- Fixed foot of a tabletop turret. A 2.5 kg deck turns ±150° above it.
- Datum: the pan axis; front is −Y.
- Centre: a pivot's spigot, 16 mm across and 3.5 long, enters from above. Its flange is tapped M3 at four places, radius 16, on the diagonals.
- A fixed gear lies on top, held by four M3 screws at radius 32, on the diagonals.
- Four ball casters, cups 18 across, roll on top at radius 130 with about 6 N each.
- Two rubber stops stand on top, one M3 screw each, at radius 102, 17.1° either side of front.
- A supply lead of three loose 1.8 mm wires, 4 mm across as a bundle, arrives on top at the rear. A clip with one M3 screw at (8, 171) grips it; it then runs underneath to the hollow pivot, with its wires side by side to clear the table.
- Rubber feet, 4 high, are glued below.
- Stay within a 400 mm circle. Dry, indoors.
- One a year.

Everything here is a hole pattern in a flat plate, so I laser-cut it from 4 mm MDF: one cut places all holes from the same centre, without tooling. Four millimetres also swallows the pivot's 3.5 mm spigot, so that it doesn't stand out below.

The centre hole is 16.2 mm, a locating fit for the spigot. All screws pass through 3.4 mm holes.

The disc is 360 mm across. The caster cups reach out to radius 139, and the lead needs room beyond them. Its slot, 20 × 9 mm, is centred at 152 and so begins at 142, clear of the cups. It lies along the radius, which lets the lead dive under the plate at a shallow slope. The clip's screw at 171 still has board around it. Two 8 mm holes sit near the rim at radius 146. They are meant for a tie, but nothing in the brief needs one, so they can be left out.

The balls run on the bare board, which at 6 N each I accept.

CAD program (OpenSCAD, mm):

```openscad
// Base.

$fn = 96;

SHEET = 4;
PLAY = 0.2;  // of the spigot in the centre hole, on the diameter
M3_HOLE = 3.4;
DISC_R = 180;
TIE_HOLE_D = 8;
TIE_HOLE_R = 146;
TIE_HOLE_ANGLE = 205;
TIE_HOLE_STEP = 10;
SUPPLY_SLOT = [20, 9];
SUPPLY_SLOT_Y = 152;
P_CLIP_Y = 171;
P_CLIP_REACH = 8;
PAN_STOP = 155;
PAN_BUMPER_D = 14;
PAN_BUMPER_R = 102;
PAN_BUMPER_SWING = PAN_STOP + 2 * asin(PAN_BUMPER_D / 2 / PAN_BUMPER_R);
PAN_BUMPER_ANGLES = [90 + PAN_BUMPER_SWING, 90 - PAN_BUMPER_SWING];  // the deck has a stop of the same size, at the rear when it faces front; it meets these two after turning by PAN_STOP
GEAR_SCREW_R = 32;
PIVOT_SPIGOT_D = 16;
PIVOT_SCREW_R = 16;

function polar(r, angle) = [r * cos(angle), r * sin(angle)];

// Four places on a circle, on the diagonals.
function four(r) = [for (k = [0:3]) polar(r, 45 + 90 * k)];

module slot(length, width) {
    hull()
        for (side = [-1, 1])
            translate([side * (length - width) / 2, 0])
                circle(d = width);
}

module base() {
    linear_extrude(height = SHEET)
        difference() {
            circle(r = DISC_R, $fn = 360);
            circle(d = PIVOT_SPIGOT_D + PLAY);
            for (p = concat(four(PIVOT_SCREW_R), four(GEAR_SCREW_R),
                            [for (a = PAN_BUMPER_ANGLES) polar(PAN_BUMPER_R, a)],
                            [[P_CLIP_REACH, P_CLIP_Y]]))
                translate(p)
                    circle(d = M3_HOLE);
            for (a = [TIE_HOLE_ANGLE, TIE_HOLE_ANGLE + TIE_HOLE_STEP])
                translate(polar(TIE_HOLE_R, a))
                    circle(d = TIE_HOLE_D);
            translate([0, SUPPLY_SLOT_Y])
                rotate(90)
                    slot(SUPPLY_SLOT[0], SUPPLY_SLOT[1]);
        }
}

base();
```
